This robot link joins the shoulder axis to the elbow axis, 440 mm above, and houses both motors and the cables. Crosswise from its centre plane, the foot turns between cheeks at ±78 mm and takes a reducer (body Ø113, flange Ø138, twelve M6 on Ø125) seated at −59 and a Ø139.7 × 12.7 bearing starting at +54.3; the top takes a reducer (body Ø86, flange Ø107, ten M5 on Ø96) at −81 and a Ø72 stub at +81, with a 142 mm wide elbow turning between them. A motor 60 mm square and 118 long lies crosswise 160 mm from the elbow axis (159 mm below it and 19.5 mm to the rear, away from the forearm), and a forearm of 78.8 mm corner radius rolls about a line 35 mm above that axis, tipped down by up to 66.5°; shoulder torque peaks at 395 N m, coolant splashes everything, the shop bores up to Ø100, and 400 are needed yearly.

The link has to be hollow, stiff in twist and open at the sides for its drives. At 400 a year that suits a sand casting in A356-T6, cored inside and between the cheeks, with 7 mm general walls.

The foot is a barrel 154 mm wide, 1 mm clear of each neighbouring cheek. Above it front and rear run without a step into two cheeks 146 mm apart, which leaves the elbow 2 mm a side; the sides draw in to 144 mm over the waist and step out again at the cheeks. Their outer faces, 190 mm over, are open, so that reducer, motor and belt go in from outside.

A 5 mm saddle joins the cheeks and arches over the motor. Its front is hollowed to R79 for the tipped forearm. About the forearm's own axis that would leave the 78.8 mm corners only 0.2 mm; the hollow stays as cast, and sand castings stray by 1 mm or more, so at 66.5° the corners could strike it. The hollow's axis therefore lies 2 mm deeper (`HOLLOW_DROP`), which leaves the corners 2.2 mm in the middle and about 1.8 mm at the sides. Widening the hollow to R81 instead would nick the cheeks' rounded edges. The corners pass those edges at about 1.4 mm, so the foundry grinds off whatever stands proud there.

The saddle's 5 mm wall moves in with the hollow. The motor is turned to 30.5° (`J3_MOTOR_TURN`), so that its flat lies square to the hollow and stays about 2.9 mm off that wall; at 25° a corner would come within 1 mm. The slots of the motor's plate must turn by the same 5.5°, so that the motor still slides along the belt; this is asked of the plate's designer.

Both seats of each axis are finished in one set-up, to keep them in line. The bearing seat is beyond the boring head, so it is milled to Ø139.8 and the 0.1 mm of play is left for retaining compound.

The part in build123d (millimetres):

```python
"""Upper arm."""

import math
from collections import namedtuple
from functools import cache
from build123d import *

UPPER_ARM = 440
ELBOW_RISE = 35
CUT = Mode.SUBTRACT
DRAFT = 1.5
STOCK = 2.5
LEAD_IN = 0.5
BOSS_BLEND = 4
SLOPE = math.tan(math.radians(DRAFT))
SQUEEZED = 0.8
DRILL_POINT = math.tan(math.radians(20)) / 2  # height of a 140 degree point, per diameter
PITCH = {2.5: 0.45, 3: 0.5, 4: 0.7, 5: 0.8, 6: 1, 8: 1.25, 10: 1.5}
WASHER = (4.3, 9, 0, 0.8)


def polar(r, angle):
    return r * math.cos(math.radians(angle)), r * math.sin(math.radians(angle))


def circle_of(d, count, start=None):
    return [polar(d / 2, (180 / count if start is None else start) + 360 * k / count) for k in range(count)]


def corners(x, y):
    return [(x, y), (-x, y), (-x, -y), (x, -y)]


def above(z=0, x=0, y=0):
    return Plane((x, y, z), (1, 0, 0), (0, 0, 1))


def below(z=0, x=0, y=0):
    return Plane((x, y, z), (1, 0, 0), (0, 0, -1))


def near(out=0, x=0, z=0):
    return Plane((x, -out, z), (1, 0, 0), (0, -1, 0))


def far(out=0, x=0, z=0):
    return Plane((x, out, z), (-1, 0, 0), (0, 1, 0))


def ahead(x=0, y=0, z=0):
    return Plane((x, y, z), (0, -1, 0), (-1, 0, 0))


def behind(x=0, y=0, z=0):
    return Plane((x, y, z), (0, 1, 0), (1, 0, 0))


def moved(on, x=0, y=0, z=0, turn=0):
    return Plane(on.location * Pos(x, y, z) * Rot(0, 0, turn))


def flipped(on, z=0):
    return Plane(on.origin + on.z_dir * z, on.x_dir, -on.z_dir)


Screws = namedtuple("Screws", "on spots size length grip deep norm fine", defaults=(None, "ISO4762", None))
Bore = namedtuple("Bore", "on steps")
Cover = namedtuple("Cover", "outline depth taper edge wall screws size seat pads", defaults=([],))
Mark, MARK_W = namedtuple("Mark", "on length deep", defaults=(4, 6)), 3


def tappings(on, spots, size, deep, fine=None):
    return Screws(on, spots, size, 0, 0, deep, fine=fine)


def post_seats(on, spots):
    return [Bore(moved(on, x, y), [(POST_SHANK, POST_SUNK + 0.5)]) for x, y in spots]


def pitch_of(s):
    return s.fine or PITCH[s.size]


def thread_depth(s):
    return s.deep or s.length - s.grip + 2 * pitch_of(s)


def drill_depth(s):
    return thread_depth(s) + 2 * pitch_of(s)


def cover_screws(cover, on, length, which=slice(None), under=0):
    return Screws(on.offset(-under), [s[:2] for s in cover.screws[which]], cover.size, length, cover.seat + SQUEEZED + under)


Gear = namedtuple("Gear", "out nose hub centre body front flange back pilot end ring output wave shaft tip grams")
GEAR_32 = Gear(80, 3, 20, 26, 113, 45, 138, 54, 90, 57, (125, 12, 6), (55, 8, 10), 78, 19, 35, 3200)
GEAR_32_WIDE = GEAR_32._replace(out=100, body=120, flange=142, ring=(132, 12, 5), grams=3700)  # its crossed rollers have the section 80 x 120 x 16
GEAR_25 = Gear(63, 3, 16, 20, 86, 36, 107, 43, 67, 46, (96, 10, 5), (42, 8, 8), 58, 12, 30, 1500)
Motor = namedtuple("Motor", "side corner flange pilot circle count screw shaft reach stator brake_d brake encoder_d length plug end_screw grams key", defaults=(None,))
MOTOR_750 = Motor(80, 51, 8, 70, 90, 4, 5, 19, 35, 72, 64, 103, 48, 125, "Mini-Fit 2x3", 5, 3000)
Pulley = namedtuple("Pulley", "teeth pitch width")
PULLEY_26 = Pulley(26, 5, 10)
Belt = namedtuple("Belt", "driven driver length width back")
J3_BELT = Belt(PULLEY_26, PULLEY_26, 450, 9, 1.7)
JU047 = (120.65, 139.7, 12.7)
J2_FAR_SEAL = (125, 140, 7)
MILLED_BOND = 0.1


def tip_d(p):
    return p.teeth * p.pitch / math.pi - {5: 1.14, 3: 0.76}[p.pitch]


def span(belt):
    free = belt.length - (belt.driven.teeth + belt.driver.teeth) * belt.driven.pitch / 2
    return (free + math.sqrt(free**2 - 2 * (tip_d(belt.driven) - tip_d(belt.driver)) ** 2)) / 4


def ring_screws(g, on, length, grip, deep=None):
    return Screws(on, circle_of(*g.ring[:2]), g.ring[2], length, grip, deep)


Bracket = namedtuple("Bracket", "sheet width heel leg height rungs spots screw")
BRACKET = Bracket(1.5, 16, 5, 9, 18, 1, [(0, -4), (0, 4)], 6)


def bracket_screws(on, deep=None, b=BRACKET):
    return Screws(on, b.spots, 3, b.screw, b.sheet, deep)


J1_DRIVE = below(214)
POST_SHANK = 16
POST_SUNK = 18
ADAPTER_FACE = GEAR_32.tip + MOTOR_750.reach
J1_RING = ring_screws(GEAR_32_WIDE, J1_DRIVE.offset(GEAR_32.front), 40, ADAPTER_FACE - GEAR_32.front, 19)
CHEEK_IN = 78
STOP_R = 93  # of the stops of J2 and J3, from their axes
J2_OUT = 104
J2_BEARING_Y = 54.3
BARREL_D, BARREL_HALF, BARREL_ROOM, ARM_WALL = 164, CHEEK_IN - 1, 142, 7
HEAD_SLANT, HEAD_R, LOBE_R, LOBE = 7, 63, 56, span(J3_BELT)
HEAD_IN, HEAD_FLOOR, HEAD_FACE, HEAD_RIM = 73, 81, 95, 9
J3_NEAR, J3_FAR = moved(near(0, 0, UPPER_ARM), turn=HEAD_SLANT), moved(far(0, 0, UPPER_ARM), turn=-HEAD_SLANT)
HEAD = [(0, 0, HEAD_R), (0, -LOBE, LOBE_R)]
HEAD_TAPER = math.degrees(math.asin((HEAD_R - LOBE_R) / LOBE))
WAIST_FRONT_R, WAIST_REAR_R, WAIST_FOOT = -300, 700, (8, 0, 68)
LOBE_AT = Vector(0, UPPER_ARM) + polar(LOBE, HEAD_SLANT - 90)
WAIST_FRONT, WAIST_REAR = LOBE_AT + polar(LOBE_R - WAIST_FRONT_R, 180 + HEAD_SLANT + HEAD_TAPER), LOBE_AT + polar(LOBE_R - WAIST_REAR_R, HEAD_SLANT - HEAD_TAPER)
ARM_OUTLINE = [(0, UPPER_ARM, HEAD_R), (WAIST_FRONT.X, WAIST_FRONT.Y, WAIST_FRONT_R), WAIST_FOOT, (WAIST_REAR.X, WAIST_REAR.Y, WAIST_REAR_R)]
WAIST_HALF, WAIST_FRONT_EDGE, WAIST_REAR_EDGE, LOBE_BLEND, BARREL_BLEND = 72, 32, 24, 20, 24
WAIST_SCOOP = [(-118, 40 - LOBE, 30), (-150, -520, 30), (150, -520, 30), (118, 40 - LOBE, 30), (0, -LOBE, -LOBE_R)]  # narrows each side below its cover
SADDLE_R, SADDLE_WALL, SADDLE_BLEND, CHEEK_EDGE = 44, 5, 22, 6
HEAD_GAP = [(-94, -50 - LOBE, 30), (-8, 2 - LOBE, -SADDLE_R), (8, 2 - LOBE, -SADDLE_R), (94, -50 - LOBE, 30), (94, 70, 30), (-94, 70, 30)]
J3_ON_BUFFER, HOLLOW_D, HOLLOW_DROP, HOLLOW_FROM, HOLLOW_TO = 66.5, 158, 2, 105, 220  # the drop below the forearm's axis allows for the casting's stray
SADDLE_HOLLOW = Plane(Pos(0, 0, UPPER_ARM) * Rot(0, -J3_ON_BUFFER, 0) * ahead(0, 0, ELBOW_RISE - HOLLOW_DROP).location)
ARM_COVER = Cover(HEAD, 26, 7, 14, 4, [(s * x, y, 90 - s * (90 - a)) for s in (1, -1) for x, y, a in [(45, 37.5, 40), (56.5, -43, 0), (53.5, -117, 0), (36.5, -196.5, -45)][::s]], 4, 4)
ARM_COVER_SCREWS = [cover_screws(ARM_COVER, side.offset(HEAD_FACE), 12) for side in (J3_NEAR, J3_FAR)]
J2_DRIVE = flipped(near(J2_OUT))
J2_RING = ring_screws(GEAR_32, J2_DRIVE.offset(GEAR_32.front), J1_RING.length, J1_RING.grip, J1_RING.deep)
ARM_DRIVE_BORE = Bore(J2_DRIVE.offset(GEAR_32.front + STOCK), [(GEAR_32.flange + 0.3, STOCK), (GEAR_32.body, 22)])
ARM_BEARING_BORE = Bore(far(BARREL_HALF), [J2_FAR_SEAL[1:], (JU047[1] + MILLED_BOND, BARREL_HALF - J2_BEARING_Y), (GEAR_32.flange + 0.3, 32)])
J2_STOP_SPOTS, J2_STOP_Y, STOP_BOSS_Y = [polar(STOP_R, 90 + a) for a in (-11, 11)], 67, 75.5
STOP_BOSS = [(x, z, 14) for x, z in J2_STOP_SPOTS] + [(x, z - 40, 14) for x, z in J2_STOP_SPOTS[::-1]]  # both stops stand in one boss, which grows out of the barrel
J2_STOPS = post_seats(near(J2_STOP_Y), J2_STOP_SPOTS)
J2_STOP_SEATS = [Bore(near(BARREL_HALF + 1, x, z), [(20, BARREL_HALF + 1 - J2_STOP_Y)]) for x, z in J2_STOP_SPOTS]
BARREL_MARKS = [tappings(Plane((x, -69, z), (0, 1, 0), (x, 0, z)), [(0, 0)], 5, 6) for x, z in (polar(80.5, 180), polar(80.5, 198))]
CHEEK_MARKS = tappings(above(UPPER_ARM + HEAD_R + 0.5, 0, -82), [(-5, 0), (5, 0)], 3, 4)
ARM_J2_MARK = Mark(moved(far(BARREL_HALF, 0, 78.5), turn=90), 20, 4)
ARM_J3_MARK = Mark(moved(behind(HEAD_R + 1, HEAD_IN + 5, UPPER_ARM), turn=180), 8, 8.5)
J3_OUT, J3_PLATE_SEAT, J3_PLATE_T = 45, 87, 4
J3_DRIVE = J3_NEAR.offset(J3_OUT)
J3_MOTOR_TURN = 30.5  # a flat of the stator lies square to the saddle's hollow
J3_MOTOR = flipped(moved(J3_NEAR, 0, -LOBE, turn=-90 - J3_MOTOR_TURN), J3_PLATE_SEAT)
J3_MOTOR_WINDOW = [(-21, -20, 13), (21, -20, 13), (39, -9, 7), (39, 9, 7), (21, 20, 13), (-21, 20, 13)]
ARM_GEAR_BORE = Bore(J3_NEAR.offset(HEAD_FACE), [(GEAR_25.flange + 0.6, HEAD_FACE - HEAD_FLOOR), (GEAR_25.body, HEAD_FACE - HEAD_IN + 1)])
ARM_PLATE_BORE = Bore(moved(J3_NEAR, 0, -LOBE, J3_PLATE_SEAT + 4), [(93, 4)])
ARM_STUB_BORE = Bore(J3_FAR.offset(HEAD_FLOOR + 4), [(94, 4), (72, HEAD_FLOOR - HEAD_IN + 5)])
LOBE_BRACKET = far(45, 42, 258)
J3_RING = ring_screws(GEAR_25, J3_DRIVE.offset(GEAR_25.front), 20, 12, 10)
J3_PLATE_SCREWS = Screws(flipped(J3_MOTOR), corners(9, 38), 4, 12, J3_PLATE_T + WASHER[3], 10)
J3_STUB_CIRCLE = 82
J3_STUB_SCREWS = Screws(J3_FAR.offset(HEAD_FLOOR), circle_of(J3_STUB_CIRCLE, 6), 4, 12, 5, 10)


def turned(profile, on=Plane.XY, mode=Mode.ADD, r=0):
    """Revolves (diameter, z) points about the normal of a plane."""
    face = Face(Wire.make_polygon([(d / 2, 0, z) for d, z in profile]))
    if r:
        face = face.fillet_2d(r, [v for v in face.vertices() if v.X > 0.1])
    revolve(on * face, Axis(on.origin, on.z_dir), mode=mode)


def disc(d, z0, z1, on=Plane.XY, mode=Mode.ADD, r=0):
    turned([(0, z0), (d, z0), (d, z1), (0, z1)], on, mode, r)


def prism(face, z0, z1, on=Plane.XY, mode=Mode.ADD):
    extrude(on.offset(z0) * face, z1 - z0, dir=on.z_dir, mode=mode)


def face_off(on):
    split(bisect_by=on, keep=Keep.BOTTOM)


def tangents(circles, grow=0):
    """Start, middle and end of each circle's arc in an outline, and its radius."""
    cs = [(Vector(x, y), r + grow) for x, y, r in circles]
    out = [math.degrees(math.atan2((q - p).Y, (q - p).X) - math.acos((r - s) / (q - p).length)) for (p, r), (q, s) in zip(cs, cs[1:] + cs[:1])]
    return [(p + polar(r, a), p + polar(r, a + ((b - a) % 360 - 360 * (r < 0)) / 2), p + polar(r, b), r) for (p, r), a, b in zip(cs, out[-1:] + out, out)]


def outline(circles, grow=0):
    arcs = tangents(circles, grow)
    return Face(Wire([e for a, b in zip(arcs, arcs[1:] + arcs[:1]) for e in (Edge.make_three_point_arc(*a[:3]), Edge.make_line(a[2], b[0]))]))


def drafted(circles, half, on=Plane.XZ, grow=0, edge=0):
    """An outline drawn to both sides of the parting with draft, and its edges rounded."""
    with BuildPart() as p:
        extrude(outline(circles, grow), half, taper=DRAFT)
        if edge:
            fillet(p.faces().sort_by(Axis.Z)[-1].edges(), edge)
        mirror(about=Plane.XY)
    return on.location * p.part


def pattern_cut(profile, on, spots):
    tool = Solid.revolve(Face(Wire.make_polygon([(d / 2, 0, z) for d, z in profile])), 360, Axis.Z)
    add([on.location * Pos(x, y) * tool for x, y in spots], mode=CUT)


def tap(*sets):
    for s in sets:
        core, thread, deep = s.size - pitch_of(s), thread_depth(s), drill_depth(s)
        pattern_cut([(0, 0.1), (s.size, 0.1), (s.size, -thread), (core, -thread), (core, -deep), (0, -deep - core * DRILL_POINT)], s.on, s.spots)


def mark(*marks):
    for m in marks:
        prism(outline([(0, 0, MARK_W / 2), (m.length, 0, MARK_W / 2)]), -m.deep, 0, m.on, CUT)


def bore(*bores, lead=LEAD_IN):
    for b in bores:
        mouth = b.steps[0][0]
        tops = [lead] + [deep for _, deep in b.steps]
        walls = [point for (d, deep), top in zip(b.steps, tops) for point in ((d, -top), (d, -deep))]
        turned([(0, 0.1), (mouth + 2 * lead + 0.2 * bool(lead), 0.1), *walls, (0, -tops[-1])], b.on, CUT)


def bracket_seat(on):
    return Bore(moved(on, 2, 0, STOCK + 1), [(26, STOCK + 1)])


def arm_gap(wall=0, half=HEAD_IN):
    """The near half of the room between the cheeks; the saddle is crowned like the front."""
    past = 20
    with BuildPart() as p:
        extrude(J3_NEAR.offset(-past) * outline(HEAD_GAP, wall - SLOPE * past), half + past, taper=-DRAFT)
        fillet(p.faces().sort_by(Axis.Y)[0].edges(), SADDLE_BLEND + wall)
    return p.part


def arm_half(half, wall=0):
    """The near half of waist and head in one body, or with a wall its inside."""
    reach = 120
    with BuildPart() as p:
        extrude(near() * outline(ARM_OUTLINE, SLOPE * HEAD_FACE - wall), half, taper=DRAFT)
        face_off(below(20 + 3 * wall))
        add(drafted(WAIST_SCOOP, reach - WAIST_HALF + wall, J3_NEAR.offset(reach), SLOPE * (reach - HEAD_FACE) + wall, LOBE_BLEND + wall), mode=CUT)
        for x, r in ((-BARREL_D / 2, WAIST_FRONT_EDGE), (BARREL_D / 2, WAIST_REAR_EDGE)):
            fillet(p.edges().sort_by_distance((x, -WAIST_HALF, 100))[0], r - wall)
    return p.part


@cache
def arm_skin():
    reach = 120
    with BuildPart() as p:
        add(arm_half(reach - 10))
        add(arm_gap(), mode=CUT)
        fillet(p.edges(Select.NEW).filter_by_position(Axis.Y, -reach, -1).sort_by(Axis((0, 0, 0), (1, 0.3, 0))), CHEEK_EDGE)
        disc(HOLLOW_D, HOLLOW_FROM, HOLLOW_TO, SADDLE_HOLLOW, CUT)
        fillet(p.edges(Select.NEW).filter_by_position(Axis.Y, -reach, -1).sort_by(Axis((0, 0, 0), (1, 0.3, 0))), CHEEK_EDGE)
        mirror(about=Plane.XZ)
        end = BARREL_D - 2 * SLOPE * reach
        turned([(0, -reach), (end, -reach), (BARREL_D, 0), (end, reach), (0, reach)], moved(far(), turn=-90))
        fillet(p.edges(Select.NEW).sort_by(Axis((0, 0, 0), (1, 0.3, 0))), BARREL_BLEND)
        extrude(near(50) * outline(STOP_BOSS), reach - 60, taper=DRAFT)
        fillet(p.edges(Select.NEW).filter_by_position(Axis.Y, 15 - reach, 0).sort_by(Axis((0, 0, 0), (1, 0.3, 0))), BOSS_BLEND)
        turned([(2 * STOP_R - 2, STOP_BOSS_Y), (260, STOP_BOSS_Y), (260, reach), (BARREL_D, reach)], near(), CUT)
        for side in (near, far):
            disc(260, BARREL_HALF + STOCK, reach + 1, side(), CUT)
            face_off(side(HEAD_FACE + STOCK))
    return p.part


@cache
def arm_room():
    with BuildPart() as p:
        add(arm_half(HEAD_FLOOR, ARM_WALL))
        prism(outline(HEAD, -HEAD_RIM), 0, HEAD_FACE + STOCK + 1, J3_NEAR)
        add(arm_gap(SADDLE_WALL, HEAD_FLOOR + STOCK), mode=CUT)
        disc(HOLLOW_D + 2 * SADDLE_WALL, HOLLOW_FROM, HOLLOW_TO, SADDLE_HOLLOW, CUT)
        fillet(p.edges(Select.NEW).filter_by_position(Axis.Y, -HEAD_IN, -1).sort_by(Axis((0, 0, 0), (1, 0.3, 0))), 3)
        mirror(about=Plane.XZ)
        disc(2 * LOBE_R + 20, J3_PLATE_SEAT - 8, J3_PLATE_SEAT + STOCK, moved(J3_NEAR, 0, -LOBE), CUT)
        prism(outline(J3_MOTOR_WINDOW), -2 * STOCK, 20, J3_MOTOR)
        for stop in J2_STOPS:
            disc(30, -24, 5, stop.on, CUT, 3)
        seat = GEAR_32.front - J2_OUT + STOCK
        for side, start in ((near, -seat - 1), (far, J2_BEARING_Y - 5)):
            disc(BARREL_D - 6, start, BARREL_HALF, side(), CUT, 3)
        turned([(0, seat), (BARREL_ROOM, seat), (BARREL_ROOM + 6, 0), (BARREL_ROOM + 2, 44), (GEAR_32.flange - 5, 51), (0, 51)], far(), r=1.4)
        prism(outline([(1, 0, 10), (-40, 0, 12)]), -6, STOCK, LOBE_BRACKET, CUT)
    return p.part


with BuildPart() as p:
    add(arm_skin())
    add(arm_room(), mode=CUT)
    for side in (near, far):
        disc(200, 0, 5, side(BARREL_HALF), CUT)
        face_off(side(HEAD_FACE))
    bore(ARM_BEARING_BORE, *J2_STOPS)
    bore(ARM_DRIVE_BORE, ARM_GEAR_BORE, ARM_PLATE_BORE, ARM_STUB_BORE, bracket_seat(LOBE_BRACKET), *J2_STOP_SEATS, lead=0)
    tap(J2_RING, J3_RING, J3_PLATE_SCREWS, J3_STUB_SCREWS, *ARM_COVER_SCREWS, *BARREL_MARKS, CHEEK_MARKS)
    tap(bracket_screws(LOBE_BRACKET))
    mark(ARM_J2_MARK, ARM_J3_MARK)

result = p.part
```
